- A limit switch lies on the front of a circuit board, held by one M2 screw. This part must stop it from turning on that screw, and keep loose leads from getting behind its lever. Origin: the screw; x right, y up, mm.
- Switch case: x from -5.75 to 1.75, y from -3.5 to 2, 2.7 thick. Terminals 0.9 wide rise from its top edge at x = -5.1 and -3.7.
- The plunger is under the case at x = -1.5. The lever starts at x = -5.2, passes under the plunger to (12.5, -6.9), and is pushed up at its tip.
- The board has a 2.2 mm hole at (-0.5, 8.2) and is 1.6 thick.
- At the end of travel a plate comes up to y = -4.8. It has a slot from x = -4 to 3, 2.5 wide, in line with this part.
- Keep below y = 12 and left of x = 5.
- Draped, up to about 40 °C. Five a year.

The lever's push tries to turn the case about its screw, so something must bear on its top edge. A rib 4.3 mm wide does that. It is 2.7 mm deep, as thick as the case, so it fills the space down to the board, and it stays 0.7 mm clear of the nearer terminal.

The rib needs a hold of its own. A 2 mm peg, 1.6 mm long, enters the board's hole, and with the screw it fixes the part at two points.

In front lies a plate 0.8 mm thick, clamped under the same screw through a 2.4 mm hole. Its lower end runs to a point that covers the plunger and the stretch of lever beside it, where a lead could catch. The point reaches about 2 mm into the slot at the end of travel.

Loads are tiny and the place is cool, so PLA will do. It is printed on its flat face with the rib up, without support.

The model, in FreeCAD:

```python
"""Switch shield. x right, y up, with the screw at (-9.5, 2.8); z = 0 is the front of the switch case, and the board lies toward -z."""

import FreeCAD as App
import Part
from FreeCAD import Vector

CLEAR = {1.6: 1.8, 2: 2.2, 2.5: 2.9, 3: 3.4}
BOARD_T = 1.6
HOLE_X, HOLE_H = (-9.5, 6.5), (2.8, 52)
SWITCH_T = 2.7
SWITCH_X = (-5.75, 1.75)
SWITCH_Y = (-2, 3.5)  # the case's edges, measured down from the screw
SHIELD_T = 0.8
SHIELD = [(-13, 12.5), (-13, -0.5), (-9.2, -4.3), (-7, 0), (-7, 12.5)]
RIB_W, SHIELD_PEG, PEG_D = 4.3, (-10, 11), 2  # the rib backs the switch, and is pegged to the board

outline = Part.makePolygon([Vector(x, y, 0) for x, y in SHIELD + SHIELD[:1]])
shield = Part.Face(outline).extrude(Vector(0, 0, SHIELD_T))
shield = shield.makeFillet(0.5, [e for e in shield.Edges if e.BoundBox.ZLength > SHIELD_T / 2])

rib_x = HOLE_X[0] + SWITCH_X[1] - RIB_W
rib_y = HOLE_H[0] - SWITCH_Y[0]
rib = Part.makeBox(RIB_W, SHIELD[0][1] - rib_y, SWITCH_T, Vector(rib_x, rib_y, -SWITCH_T))
peg = Part.makeCylinder(PEG_D / 2, BOARD_T, Vector(*SHIELD_PEG, -SWITCH_T - BOARD_T))
hole = Part.makeCylinder(CLEAR[2] / 2 + 0.1, SHIELD_T + 2, Vector(HOLE_X[0], HOLE_H[0], -1))

result = shield.multiFuse([rib, peg]).cut(hole).removeSplitter()
Part.show(result)
```
